A camera mast, a tube of 36 mm with a 3 mm wall, stands on a flat bridge at the robot's rear. This piece joins the two and also carries a speaker housing.

Datum: the mast's axis at the bridge's top face. The bridge has two M6 threads, 8 mm deep, 30 mm to each side and 4 mm ahead of the axis. The speaker housing bolts on behind, against a flat vertical face 24 mm behind the axis, with M6 screws 32 mm to each side at height 44. Its leads enter the mast on the centre line at height 47, through a 10 mm hole, and an O-ring of 23 mm outside diameter seals round them on that face.

A branch may pull the camera with 100 N at height 401. Water inside the mast must get out at the bottom, where the tube has a 3 mm hole of its own at the front, at height 4. 100 a year.

The mast needs a deep socket and the speaker a flat back, so I mill one block of 6061-T6, 62 mm high and 80 mm wide, and drill it in a jig.

The bore is 36.1 mm, a close sliding fit. Two M6 set screws through the 6 mm front wall, 34 mm apart in height, lock the tube; it can be drawn out for repair.

Two M6 screws run down the full height into the bridge. A forward pull gives 100 N × 0.401 m = 40 N m. The front edge is 20 mm ahead of the screws, so they share 2,000 N, 1,000 N each.

The rear face stays plain round the lead hole, so the O-ring seals on it. The housing's two M6 threads are 16 mm deep, beside the bore. A 3 mm hole at the front, 4 mm above the bridge, drains the mast.

The part in OpenSCAD (millimetres):

```openscad
// Mast foot. Y points forward from the mast's axis; Z counts from the ground, so that the bridge's top face lies at 346.

$fn = 96;
eps = 0.01;

MAST_D = 36;
FOOT_TOP = 408;
BRIDGE_TOP = 346;
SENSOR_LEAD_Z = 393;
WEEP_D = 3;
WEEP_Z = 350;
CLEAR_M6 = 6.6;

MAST_FOOT_SCREWS = [[-30, 4], [30, 4]];
EAR_SCREWS = [[-32, 390], [32, 390]];  // x, z

// Corners (x, y, radius)
OUTLINE = [
    [-40, -24, 2], [-40, 10, 4], [-16, 24, 6],
    [16, 24, 6], [40, 10, 4], [40, -24, 2]
];

function way(from, to) =
    let (v = [to.x - from.x, to.y - from.y]) v / norm(v);

// The centre of the arc that rounds a corner.
function arc_centre(before, corner, after) =
    let (u = way(corner, before), v = way(corner, after))
    [corner.x, corner.y] + (u + v) * corner.z / abs(cross(u, v));

// A convex face through corners (x, y, radius).
module outline(points) {
    n = len(points);
    hull()
        for (i = [0 : n - 1])
            translate(arc_centre(points[(i + n - 1) % n], points[i], points[(i + 1) % n]))
                circle(r = points[i].z);
}

module drill(d, z0, z1, points = [[0, 0]]) {
    for (p = points)
        translate([p.x, p.y, z0])
            cylinder(d = d, h = z1 - z0);
}

// Drills along Y at points (x, z).
module drill_y(d, y0, y1, points) {
    for (p = points)
        translate([p.x, y0, p.y])
            rotate([-90, 0, 0])
                cylinder(d = d, h = y1 - y0);
}

module foot() {
    difference() {
        translate([0, 0, BRIDGE_TOP])
            linear_extrude(height = FOOT_TOP - BRIDGE_TOP)
                outline(OUTLINE);
        drill(MAST_D + 0.1, BRIDGE_TOP - eps, FOOT_TOP + eps);
        drill(CLEAR_M6, BRIDGE_TOP - eps, FOOT_TOP + eps, MAST_FOOT_SCREWS);
        drill_y(6, -24 - eps, -8, EAR_SCREWS);
        drill_y(6, 10, 24 + eps, [[0, BRIDGE_TOP + 14], [0, FOOT_TOP - 14]]);
        drill_y(10, -24 - eps, -10, [[0, SENSOR_LEAD_Z]]);  // leads of the speaker housing
        drill_y(WEEP_D, 10, 24 + eps, [[0, WEEP_Z]]);  // drains the mast
    }
}

foot();
```
